One bracket is to serve both the elbow and the wrist of a light robot arm. It straddles a servo and carries the next link.

Put the datum where the joint's axis meets the face of the servo's horn, with x running through the servo to its far side. The horn is a 20 mm disc with four M3 threads on a 14 mm circle; its centre screw has a 5.7 mm head. On the far side an M3 pivot screw holds a flanged bearing (3 × 8 × 4 mm, flange 9.5 mm across), which occupies x 52 to 56 with its flange outermost.

The next link bolts on 45 mm from the axis with four M3 screws from outside, 8 mm apart along x and 14 mm across. The pattern is centred at x 26.5 for the wrist and x 34.5 for the elbow. Keep 23 mm round the axis free between the sides. Servo stall is 2.45 N m. Leads are tied along the bracket. 200 a year.

Held by the horn alone, the link would load the servo's output sideways. So the bracket is a U with a cheek on each side, laser-cut and bent from 2 mm 5052 and anodised.

It is 57 mm wide outside and 25 mm deep. One cheek lies on the horn, with four 3.2 mm holes and a 6.5 mm hole for the centre screw's head. At stall each horn screw takes 2.45 / (4 × 0.007) = 88 N. The other cheek lies at x 53 to 55, just under the bearing's flange, and its seat is reamed to 7.99 mm for a light press.

The web's outer face is 45 mm from the axis. The two bolt patterns are 8 mm apart, the same as their own pitch, so they share a pair of holes: six clinch-nut holes serve both joints. The cheeks' ends are rounded to 12.5 mm radius, and a 9 mm hole in each takes cable ties.

The model, in build123d:

```python
"""U bracket. One cheek goes on a horn, the other on a flanged bearing.
Its origin is on the joint's axis, midway between the cheeks: 26.5 mm along x from the horn's face. z runs to the web."""

import math
from collections import namedtuple
from build123d import *

SHEET = 2
CLINCH_HOLE = 4.2
PRESS = 0.02
Servo = namedtuple("Servo", "length width nose depth tab top span holes boss spline teeth horn face circle screw")
STANDARD = Servo(40.5, 20, 10.25, 29.5, 2.5, 9, 54.5, (48, 10), 13, 5.9, 25, 20, 15.5, 14, 3)
U_W, U_DEPTH, U_L, U_HOLES = 57, 25, 45, (8, 14)
TIE_HOLE, TIE_HOLE_Z = 9, 25
PIVOT_BEARING = (3, 8, 4)
PIVOT_SEAT = PIVOT_BEARING[1] - PRESS / 2
X, Y, Z = Vector(1, 0, 0), Vector(0, 1, 0), Vector(0, 0, 1)
ACROSS = Plane(origin=(0, 0, 0), x_dir=X, z_dir=-Y)  # sketches in x and z


def polar(r, degrees):
    return r * math.cos(math.radians(degrees)), r * math.sin(math.radians(degrees))


def ring(r, count, first=0):
    return [polar(r, first + k * 360 / count) for k in range(count)]


def horn_holes(servo):
    return ring(servo.circle / 2, 4, 45)


def formed(plane, points, width, t=SHEET, r=None):
    """Sheet bent along a middle line that is sketched on the plane, as wide to one side as to the other; r is the inside radius."""
    r = r or t
    points = [Vector(p) for p in points]
    legs = [(b - a).normalized() for a, b in zip(points, points[1:])]
    corners = list(zip(points, legs[:1] + legs, legs + legs[-1:]))
    sides = {side: [p + Z.cross(a + b) * (side * t / 2 / (1 + a.dot(b))) for p, a, b in corners] for side in (-1, 1)}
    with BuildSketch(plane) as section:
        Polygon(*sides[-1], *reversed(sides[1]), align=None)
        for side, line in sides.items():
            for corner, (_, a, b) in zip(line[1:-1], corners[1:-1]):
                fillet(section.vertices().sort_by_distance(corner)[0], r if side * a.cross(b).Z > 0 else r + t)
    extrude(section.sketch, amount=width / 2, both=True)


def pierce(plane, d, spots, depth=SHEET):
    """Round holes from the plane into the piece."""
    with BuildSketch(plane) as holes:
        with Locations(*spots):
            Circle(d / 2)
    extrude(holes.sketch, amount=depth, mode=Mode.SUBTRACT)


def horn_seat(plane, servo=STANDARD):
    """Holes for a disc horn's four screws and for the head of its centre screw."""
    pierce(plane, servo.screw + 0.2, horn_holes(servo))
    pierce(plane, 2 * servo.screw + 0.5, [(0, 0)])


U_WEB_HOLES = [(k * U_HOLES[0], y) for k in (-0.5, 0.5, 1.5) for y in (-U_HOLES[1] / 2, U_HOLES[1] / 2)]

x, z = U_W / 2 - SHEET / 2, U_L - SHEET / 2
with BuildPart() as bracket:
    formed(ACROSS, [(-x, 0), (-x, z), (x, z), (x, 0)], U_DEPTH)
    for side in (-U_W / 2, U_W / 2 - SHEET):
        with BuildSketch(Plane.YZ.offset(side)):
            Circle(U_DEPTH / 2)
        extrude(amount=SHEET)
    horn_seat(Plane.YZ.offset(-U_W / 2))
    pierce(Plane.YZ.offset(U_W / 2 - SHEET), PIVOT_SEAT, [(0, 0)])
    pierce(Plane.YZ.offset(-U_W / 2), TIE_HOLE, [(0, TIE_HOLE_Z)], U_W)  # for cable ties
    pierce(Plane.XY.offset(U_L - SHEET), CLINCH_HOLE, U_WEB_HOLES)

result = bracket.part
```
